Three beams of a children's robot kit are to be held in one stack: the first is put on from one end, the second and third from the other.

- Beams: 7.8 mm thick at 8 mm spacing, holes 4.9 mm, each counterbored 6 mm by 0.8 mm at both faces.
- With the third beam taken off, the second should still stay in place by itself.
- Ends stay within the stack's 24 mm.
- Hand forces: 30 N to push a beam on, 50 N to pull the joint apart.
- Hardest place: it carries a ball-catching arm alone, with 0.43 N m of bending between the second and third beams.
- 4.9 million a year, used indoors.

Holding the second beam by itself is the hard part, because a full lip there would block the way to the third. I put a slight ridge of 5.2 mm at the joint between those two beams, where their counterbores leave room. It has to give 0.15 mm a side to pass a 4.9 mm hole, so a window 0.6 mm wide and 11 mm long runs through the tube under it.

Both tips have 1.4 mm slits and lips that snap into the outer counterbores, 5.7 mm across at the short end and 5.3 mm at the long one, and a 5.8 mm collar sets the depth. The long end's slit lies crosswise to the window, so the two don't run into one long cut. Overall length is 23.8 mm.

Moulded nylon stands the repeated bending. The 4.8 mm tube has a section modulus of about 9 mm³, so 0.43 N m makes 48 MPa. That is close to what moist nylon bears, and holds only with the window turned to where the arm bends it least.

The long end's slit then cuts the most bent sides, so it is 5.2 mm long, where the short end's is 6.6 mm. At 6.6 mm it would reach its full width 1.2 mm into the third beam's 6.2 mm grip, with about 5.3 mm³ left under 0.35 N m. That would make 65 MPa, more than moist nylon bears. At 5.2 mm it reaches its full width 2.6 mm into the grip, where 0.25 N m is left: about 47 MPa, much the same as at the joint, and as close to what the nylon bears.

The long end's legs spring over 4.6 mm instead of 6, which makes them 2.2 times as stiff. With 5.7 mm lips they would take about 55 N to push a beam on and 100 N to pull it off, so the lips there are 5.3 mm. They give 0.2 mm a side instead of 0.4, and the short end's 25 N to push on and 45 N to pull apart become no more than about 28 and 50 N.

CAD program (CadQuery, mm):

```python
"""Long pin."""

from math import radians, tan
import cadquery as cq

PITCH = 8
DRAFT = 0.6
HOLE_D = 4.9
SINK_DEPTH = 0.8
PIN_D, PIN_BORE, COLLAR_D, COLLAR_FLAT = 4.8, 3.1, 5.8, 2.45        # the collar's flat, from the axis
LIP_D, LIP_L, LIP_BACK, LIP_LEAD = 5.7, 0.9, 0.25, 0.5  # a lip is ramped both ways: about 25 N puts a pin in, and up to 45 N draws it
SLIT_W, SLIT_L, BAND, BAND_L = 1.4, 6.6, 0.08, 1.2      # the friction band stands so far off the shank
LONG_SLIT_L, LONG_LIP_D = 5.2, 5.3      # a long end's slit starts where less bending is left; its legs are stiffer, so its lips are lower: at most 28 N puts a beam on, and 50 N draws it
RIDGE_D, WINDOW_W, WINDOW_L = 5.2, 0.6, 11              # a long pin's middle has a slight ridge, which gives 0.15 into a narrow window: about 25 N moves a beam over it, either way
END_PLAY = 0.1
LEAN = tan(radians(DRAFT))


def turned(*points):
    """A profile of (x, radius) revolved about x."""
    return cq.Workplane("XY").polyline(points).close().revolve(360, (0, 0, 0), (1, 0, 0))


def pin_bore(length):
    """The drafted core of a pin's end, along x."""
    inner, outer = (PIN_BORE - length * LEAN) / 2, (PIN_BORE + length * LEAN) / 2
    return turned((0, 0), (0, inner), (length, outer), (length, 0))


def pin_slit(length, deep):
    return cq.Workplane("XY").center(length, 0).slot2D(2 * deep, SLIT_W).extrude(COLLAR_D, both=True)


def pin_window():
    return (
        cq.Workplane("XY")
        .center(PITCH - LIP_L / 2, 0)
        .slot2D(WINDOW_L, WINDOW_W)
        .extrude(COLLAR_D, both=True)
    )


def lip_trim(heel, d):
    """What cuts a lip or ridge to two crescents: with its legs closed, it is as round as the hole."""
    return (
        cq.Workplane("YZ")
        .workplane(offset=heel)
        .circle(d)
        .slot2D(d + END_PLAY, HOLE_D)
        .extrude(LIP_L + SINK_DEPTH)
    )


def pin_end(length):
    """One end of a pin, along x from the middle of its collar: a tube with a friction band, a lip on its slit tip, and a ridge where two beams meet on it."""
    slit_l, lip_d = (LONG_SLIT_L, LONG_LIP_D) if length > PITCH else (SLIT_L, LIP_D)
    r, lip, tip = PIN_D / 2, lip_d / 2, length - END_PLAY
    profile = [(0, 0), (0, COLLAR_D / 2), (SINK_DEPTH, COLLAR_D / 2), (SINK_DEPTH, r)]
    profile += [(PITCH / 2 + at * BAND_L, r + up) for up, at in ((0, -1), (BAND, -0.5), (BAND, 0.5), (0, 1))]
    if length > PITCH:
        profile += [(PITCH - LIP_L, r), (PITCH - LIP_BACK, RIDGE_D / 2), (PITCH, RIDGE_D / 2), (PITCH + SINK_DEPTH, r)]
    profile += [(length - LIP_L, r), (length - LIP_L + LIP_BACK, lip), (tip - LIP_LEAD, lip), (tip, r - BAND), (tip, 0)]
    end = turned(*profile).cut(pin_bore(length))
    if length > PITCH:
        end = end.cut(lip_trim(PITCH - LIP_L, RIDGE_D)).cut(pin_window())
    crosswise = 90 if length > PITCH else 0
    for tool in (lip_trim(length - LIP_L, lip_d), pin_slit(length, slit_l)):
        end = end.cut(tool.rotate((0, 0, 0), (1, 0, 0), crosswise))
    return end


ahead = 2 * PITCH
behind = PITCH

result = (
    pin_end(ahead)
    .union(pin_end(behind).rotate((0, 0, 0), (0, 0, 1), 180))
    .cut(
        cq.Workplane("XY", origin=(0, 0, COLLAR_FLAT))
        .box(2 * SINK_DEPTH, COLLAR_D, COLLAR_D, centered=(True, True, False))
    )
)
```
